Each end of a mulcher's drum needs an end disc that carries the bearing stub. The drum turns at 2,670 rpm with up to 145 N m.

Datum is the drum tube's end face and axis. The tube is 168 mm outside with an 8 mm wall, and the disc is welded to it. The stub has a flange 122 mm across and 12 mm thick, a 24.96 mm pilot 12 mm long, and six M12 × 30 screws on a 96 mm circle. It must run true to the tube.

A fixed ring surrounds the stub to keep grass from the bearing. It has a 296 mm bore and its near face is 17 mm out from the datum. The disc should close that ring's mouth without touching. Wire, stones and wood strike it. We need 300 a year.

Running true matters most here, because any offset of the stub becomes imbalance at 2,670 rpm. Welding pulls the disc, so the seat is cut afterwards, with the drum set true to its tube.

The disc is laser cut from 15 mm S355, 300 mm across. Its rim overlaps the fixed ring's 296 mm bore by 2 mm all round and runs 2 mm from its face, which leaves grass little way in round the rim.

In the welded drum a seat 128 mm across is faced 1 mm deep, the 25 mm pilot hole is bored and six M12 holes are tapped. That leaves 14 mm of thread. At 145 N m each screw sees 145 / (0.048 × 6) = 0.5 kN sideways.

Between the tube and the ring's bore the disc has no holes, so it closes the ring's mouth. Two 6.6 mm holes for a fixture and four 18 mm holes for trimming the balance would lie there, and grass and wire could pass through them toward the bearing. Nothing needs them, as the weld holds the disc while its seat is cut, and the drum is balanced with welded weights.

CAD program (build123d, mm):

```python
"""Drum disc. The stub's seat and pilot are cut in the welded drum, true to its tube."""

import math
from build123d import *

DISC_T = 15
RING_R = 150
STUB_BOLTS = (6, 96)
STUB_PILOT = 25
STUB_SEAT, SEAT_DEPTH = 128, 1


def polar(r, angle, at=(0, 0)):
    return at[0] + r * math.cos(math.radians(angle)), at[1] + r * math.sin(math.radians(angle))


def bolt_circle(count, diameter, start=0, at=(0, 0)):
    return [polar(diameter / 2, start + 360 * k / count, at) for k in range(count)]


def each(points, size):
    """Gives each point a hole diameter, or each corner a radius."""
    return [(p[0], p[1], size) for p in points]


def wire(corners, closed=True):
    """Lines through corners (x, y) or (x, y, radius); a negative radius is a chamfer."""
    spots, marks = [Vector(*c[:2]) for c in corners], []
    for k, (corner, p) in enumerate(zip(corners, spots)):
        r = corner[2] if len(corner) > 2 and (closed or 0 < k < len(spots) - 1) else 0
        if not r:
            marks.append((p, None, p))
            continue
        a, b = (spots[k - 1] - p).normalized(), (spots[(k + 1) % len(spots)] - p).normalized()
        half = math.acos(a.dot(b)) / 2
        back = r / math.tan(half) if r > 0 else -r
        marks.append((p + a * back, p + (a + b).normalized() * (r / math.sin(half) - r) if r > 0 else None, p + b * back))
    edges = []
    for k, (start, crown, end) in enumerate(marks):
        if (end - start).length > 1e-6:
            edges.append(Edge.make_line(start, end) if crown is None else Edge.make_three_point_arc(start, crown, end))
        following = marks[(k + 1) % len(marks)][0]
        if (closed or k < len(marks) - 1) and (following - end).length > 1e-6:
            edges.append(Edge.make_line(end, following))
    return Wire(edges)


def circle(x, y, d):
    return Wire.make_circle(d / 2, Plane((x, y, 0)))


def outline(corners, holes=(), windows=()):
    """A sketch: corners, or the diameter of a disc, with holes (x, y, d) and windows (corners)."""
    rim = circle(0, 0, corners) if isinstance(corners, (int, float)) else wire(corners)
    face = Face(rim, [*(circle(*h) for h in holes), *(wire(w) for w in windows)])
    return face if face.normal_at().Z > 0 else -face


seat = True

with BuildPart() as disc:
    extrude(outline(2 * RING_R, [(0, 0, STUB_PILOT), *each(bolt_circle(*STUB_BOLTS), 12)]), DISC_T)  # no holes outside the tube, against grass and wire
    if seat:
        extrude(Plane.XY.offset(DISC_T) * outline(STUB_SEAT), -SEAT_DEPTH, mode=Mode.SUBTRACT)

result = disc.part
```
